A smooth panel over the starboard shoulder of a towed submersible's hull. Sizes in mm: x forward, heights above the hull's axis, widths out from the centreline.
- It runs from x = -1385 to 279, flush with its neighbours. The faired body is about 320 wide and 415 high at the after end, 619 and 726 at x = -700, and 619 and 880 at the fore end.
- The hull behind it has a radius of 600, and ends aft in a hemisphere centred at x = -700.
- Its upper edge is bonded to another panel, along a line 106 out at the after end that spreads by 7° going forward. That panel has three M6 screws of its own, at x = -1310, -1190 and -430, in the same holes and sleeves.
- An upright trunk of 330 radius stands at x = 280.
- Five M6 seats, 60 to 110 high, lie at x = -1000, -590, -340, -90 and 80.
- It comes off sideways for service.
- Flow pressure 3.4 kPa, sun, salt, -10 to 40 °C. Two a year.

Two a year rule out costly moulds, so the panel is vacuum-formed over a plug, then routed and drilled. ASA stands sun and salt water, and 5 mm still leaves about 14 mm to the hull at the widest line.

The sheet moves much more than the steel hull. The two bonded panels move as one. Between their outermost screws, at x = -1310 and 80, 1,390 mm × 80 µm/m per °C × 50 °C makes 5.6 mm, or 2.8 mm either way from the middle. The five holes are therefore 14 mm wide, which leaves 3 mm of play each way round an 8 mm sleeve. The screw clamps the sleeve, and the panel stays free.

All the panel's own screws sit along the lower edge, which is cut level at a height of 40 mm, so a mechanic reaches them from the side. The other panel's three are undone from above before the pair comes off. At the trunk the panel is cut to a radius of 346 mm, 16 mm clear. The slanting upper edge is routed to the bonded line, less half of a 0.15 mm joint.

The part in build123d (millimetres):

```python
"""Starboard back cover."""

from functools import cache
from math import cos, radians, sin
from build123d import *

T19 = 19.05
BAR_D = 22.225
SIDES = (-1, 1)  # starboard, port
HULL_R = 600
AFT_X = -700
TRUNK_X = 280
GLUE = 0.15
AFT_LUG_BASE = (-734, -560)
POST_X = -895
POST_L = 320
POST_W = 190
SKIN_T = 5
BODY = (
    (-2700, 171, 0, 192, -128, 0.62, 0.70, 0.62),
    (-2400, 184, 0, 236, -150, 0.62, 0.70, 0.62),
    (-2150, 204, 0, 264, -165, 0.62, 0.70, 0.62),
    (-1890, 234, 0, 292, -180, 0.62, 0.70, 0.62),
    (-1650, 266, 0, 324, -195, 0.62, 0.68, 0.62),
    (-1500, 292, 0, 360, -215, 0.61, 0.66, 0.60),
    (-1380, 322, 0, 415, -260, 0.59, 0.62, 0.58),
    (-1250, 372, 0, 512, -340, 0.56, 0.58, 0.56),
    (-1150, 434, 0, 582, -420, 0.55, 0.56, 0.55),
    (-1050, 512, 0, 640, -510, 0.53, 0.56, 0.55),
    (-900, 587, 0, 690, -587, 0.51, 0.58, 0.55),
    (-800, 612, 0, 712, -612, 0.50, 0.59, 0.55),
    (-700, 619, 0, 726, -620, 0.49, 0.60, 0.55),
    (-480, 619, 0, 740, -620, 0.48, 0.60, 0.55),
    (-200, 619, 0, 730, -620, 0.48, 0.60, 0.55),
    (0, 619, 0, 718, -620, 0.48, 0.60, 0.55),
    (120, 619, 0, 735, -620, 0.47, 0.61, 0.55),
    (280, 619, 0, 880, -620, 0.43, 0.69, 0.55),
    (440, 618, 0, 1000, -620, 0.41, 0.76, 0.55),
    (600, 618, 0, 1012, -620, 0.41, 0.77, 0.55),
    (720, 618, 10, 1012, -580, 0.42, 0.77, 0.55),
    (850, 601, 70, 1010, -450, 0.44, 0.76, 0.55),
    (1000, 546, 180, 1000, -250, 0.47, 0.74, 0.55),
    (1150, 458, 310, 975, 0, 0.50, 0.72, 0.55),
    (1300, 365, 425, 917, 195, 0.53, 0.68, 0.55),
    (1450, 282, 505, 845, 315, 0.55, 0.64, 0.55),
    (1600, 204, 550, 742, 412, 0.56, 0.60, 0.55),
    (1720, 142, 563, 660, 478, 0.56, 0.58, 0.55),
    (1800, 94, 565, 615, 518, 0.55, 0.55, 0.55),
    (1900, 24, 565, 574, 556, 0.55, 0.55, 0.55),
)
SEAM = 1  # between panels
HEM_Z = 40
TAIL_SEAM_X = -1385
BOW_SEAM_X = 280
SPINE_Y, SPINE_SPLAY = 106, 7  # the seam along the back: its half width at the tail, and how it spreads toward the trunk
SPINE_FOOT_Z = 398  # lower end of the other bonded panel; not used for this one
TRUNK_CUT_R = 346
SLOT_PLAY = 4
BOSS_D = BAR_D
BOSS_L = 14.5
SKIN_HOLE = 14
BACK_SCREW_X = (-590, -340, -90, 80)
HEM_SCREW_X = -1000
CLEAT_H = 15.2
CLEAT_PLAY = 0.12
BACK_CLEAT_TILT = 1.8
X = Vector(1, 0, 0)
Z = Vector(0, 0, 1)


def polar(r, angle, centre=(0, 0)):
    return centre[0] + r * cos(radians(angle)), centre[1] + r * sin(radians(angle))


def bearing(azimuth, elevation):
    """Unit vector, so many degrees to port of the bow and above level."""
    level, rise = polar(1, elevation)
    return Vector(*polar(level, azimuth), rise)


def at(origin, z_dir=Z, x_dir=None):
    return Location(Plane(origin=origin, x_dir=x_dir, z_dir=z_dir))


def way(place, direction=Z):
    """A direction of that place, in the frame that it stands in."""
    return (place * Pos(direction)).position - place.position


def rod(d, length, start, along):
    return Solid.make_cylinder(d / 2, length, Plane(origin=start, z_dir=along))


def room(x=(-3000, 3000), y=(-1600, 1600), z=(-1600, 1600)):
    return Solid.make_box(x[1] - x[0], y[1] - y[0], z[1] - z[0], Plane((x[0], y[0], z[0])))


def circle_of(pcd, count, start=0):
    return [polar(pcd / 2, start + 360 * k / count) for k in range(count)]


def solve(f, low, high):
    """Where f changes its sign between low and high."""
    rising = f(high) > f(low)
    for _ in range(30):
        middle = (low + high) / 2
        low, high = (low, middle) if (f(middle) > 0) == rising else (middle, high)
    return middle


def faired(rows, x):
    """The row at x, on curves through the given rows that never overshoot them."""
    k = min(max(sum(r[0] <= x for r in rows) - 1, 0), len(rows) - 2)

    def slopes(i):
        before, after = ([(b - a) / (rows[j + 1][0] - rows[j][0]) for a, b in zip(rows[j], rows[j + 1])] for j in (max(i - 1, 0), min(i, len(rows) - 2)))
        return [2 * p * q / (p + q) if p * q > 0 else 0 for p, q in zip(before, after)]

    step = rows[k + 1][0] - rows[k][0]
    t = (x - rows[k][0]) / step
    return [(1 + 2 * t) * (1 - t) ** 2 * a + t * (1 - t) ** 2 * step * p + t * t * (3 - 2 * t) * b + t * t * (t - 1) * step * q for a, b, p, q in zip(rows[k], rows[k + 1], slopes(k), slopes(k + 1))][1:]


@cache
def body_row(x):
    near = [faired(BODY, x + 10 * k) for k in range(-4, 5)]
    return [sum(v * (5 - abs(k)) for v, k in zip(column, range(-4, 5))) / 25 for column in zip(*near)]


def skin(x, t):
    """A point of the outer surface; t runs from the belly (-1) by the widest line (0) over the crown (1) to starboard (2)."""
    half, mid, top, bottom, side, crown, belly = body_row(x)
    u, sign = (2 - t, -1) if t > 1 else (t, 1)
    rise, side, crown = (top - mid, side, crown) if u >= 0 else (bottom - mid, belly, belly)
    u = abs(u)
    a, b, c, d = (1 - u) ** 3, 3 * u * (1 - u) ** 2, 3 * u * u * (1 - u), u**3
    return Vector(x, sign * half * (a + b + crown * c), mid + rise * (side * b + c + d))


def skin_normal(x, t):
    return (skin(x, t + 1e-4) - skin(x, t - 1e-4)).cross(skin(x + 0.5, t) - skin(x - 0.5, t)).normalized()


def under_skin(x, t, depth):
    """The point of the same section that lies so deep under the surface."""
    n = skin_normal(x, t)
    return skin(x, t) - Vector(0, n.Y, n.Z) * (depth / (1 - n.X**2))


def turn_at_height(x, z):
    return solve(lambda t: skin(x, t).Z - z, -1, 1)


def on_skin(x, t, side=1):
    """A place on the outer surface, z outward."""
    t = t if side > 0 else 2 - t
    return at(skin(x, t), skin_normal(x, t))


def skin_curves(x, turns, depth):
    curves = []
    for a, b in zip(turns, turns[1:]):
        ends = [(under_skin(x, t + step, depth) - under_skin(x, t, depth)) * ((b - a) / 6 / step) for t, step in ((a, 1e-3), (b, -1e-3))]
        curves.append(Edge.make_spline([under_skin(x, a + (b - a) * k / 6, depth) for k in range(7)], ends, parameters=list(range(7)), scale=False))
    return curves


def lofted(outline, start, end, run_out=0):
    """A solid through the outlines of all stations from start to end, lofted bay by bay; run_out adds a short bay at each end."""
    bays = round((end - start) / 240)
    stations = [start + (end - start) * k / (6 * bays) for k in range(6 * bays + 1)]
    if run_out:
        stations = [*(start - run_out * k / 6 for k in range(6, 0, -1)), *stations, *(end + run_out * k / 6 for k in range(1, 7))]
    wires = [outline(x) for x in stations]
    return Solid(Shell([*(f for k in range(0, len(wires) - 1, 6) for f in Shell.make_loft(wires[k : k + 7]).faces()), Face(wires[0]), Face(wires[-1])]))


def panel(start, end, turns):
    """A stretch of fairing, one skin thick."""

    def band(x):
        edges = [Edge.make_line(skin(x, t), under_skin(x, t, SKIN_T)) for t in (turns[0], turns[-1])]
        return Wire([*skin_curves(x, turns, 0), *skin_curves(x, turns, SKIN_T), *edges])

    return lofted(band, start, end)


def depth_of(point):
    """How far under the faired surface it lies."""
    p = Vector(point.X, abs(point.Y), point.Z)
    t = solve(lambda t: (p - skin(p.X, t)).dot(skin(p.X, t + 1e-3) - skin(p.X, t - 1e-3)), -0.99, 1.01)
    return (skin(p.X, t) - p).dot(skin_normal(p.X, t))


def bulge(place, d):
    """How far the inside of the skin arches over a flat face of that diameter."""
    return max(0, *(SKIN_T - depth_of((place * Pos(*q, -SKIN_T)).position) for q in circle_of(d, 8)))


def on_cleat(x, elevation, tilt, side):
    """The top of a cleat on the hull's side; z leans so far under the radius, x points up."""
    return at(X * x + bearing(90 * side, elevation) * (HULL_R + CLEAT_H), bearing(90 * side, elevation - tilt), bearing(90 * side, elevation - tilt + 90))


def hem_cleat(x, tilt, side):
    """Stands as high up the hull as makes it reach the skin."""
    return on_cleat(x, solve(lambda elevation: depth_of(on_cleat(x, elevation, tilt, 1).position) - SKIN_T - CLEAT_PLAY, 3, 14), tilt, side)


def hem_screw(side):
    """Stands as high up the aft head as makes its boss reach the skin."""

    def screw(z):
        return on_skin(HEM_SCREW_X, turn_at_height(HEM_SCREW_X, z), side)

    def gap(z):
        foot = under_place(screw(z), BOSS_D) * Pos(0, 0, BOSS_L)
        return min(((foot * Pos(*p)).position - X * AFT_X).length for p in circle_of(BOSS_D, 24)) - HULL_R - 0.05

    return screw(solve(gap, HEM_Z + 20, HEM_Z + 60))


def under_place(place, d):
    """The place of a boss or nut, d across, that lies against the inside of the skin; z inward."""
    return place * Pos(0, 0, -SKIN_T - bulge(place, d)) * Rot(180, 0, 0)


def drill_skin(places, d=SKIN_HOLE):
    add([rod(d, 20, (p * Pos(0, 0, 5)).position, -way(p)) for p in places], mode=Mode.SUBTRACT)


BACK_CLEATS = {side: [hem_cleat(x, BACK_CLEAT_TILT, side) for x in BACK_SCREW_X] for side in SIDES}
OVER_CLEAT = Pos(0, 0, SKIN_T + CLEAT_PLAY + 0.03)
HEM_SCREWS = {side: hem_screw(side) for side in SIDES}
BACK_SCREWS = {side: [*(cleat * OVER_CLEAT for cleat in BACK_CLEATS[side]), HEM_SCREWS[side]] for side in SIDES}
ARCH = (0, 0.5, 1, 1.5, 2)


def back_cutouts(keep):
    """What the trunk, the aft lug and the post pass through, and all but the port side's outer (1) or inner (-1) part."""
    with BuildSketch() as openings:
        with Locations((TRUNK_X, 0)):
            Circle(TRUNK_CUT_R)
        with Locations((POST_X, 0)):
            SlotOverall(POST_L + 2, POST_W + 2)
        with Locations((sum(AFT_LUG_BASE) / 2 - 10, 0)):
            SlotOverall(220, T19 + 2 * SLOT_PLAY)
        with Locations(Pos(TAIL_SEAM_X, SPINE_Y) * Rot(0, 0, SPINE_SPLAY) * Pos(0, keep * (GLUE - HULL_R) / 2)):
            Rectangle(4000, HULL_R)
    return openings.sketch


def back_cover(keep, screws):
    """The bonded pair of each side comes off sideways, and lays the penetrators open while the hatch stays on."""
    shell, openings = panel(TAIL_SEAM_X, BOW_SEAM_X - SEAM, ARCH[:3]), back_cutouts(keep)
    with BuildPart() as cover:
        add(shell)
        add(room(y=(SEAM / 2, 1600), z=(HEM_Z if keep > 0 else SPINE_FOOT_Z, 1600)), mode=Mode.INTERSECT)
        extrude(openings, 1600, mode=Mode.SUBTRACT)
        drill_skin(screws)
    return cover.part


@cache
def make_port_back_cover():
    return back_cover(1, BACK_SCREWS[1])


port_piece = make_port_back_cover()

with BuildPart() as piece:
    add(port_piece)
    mirror(about=Plane.XZ, mode=Mode.REPLACE)

result = piece.part
```
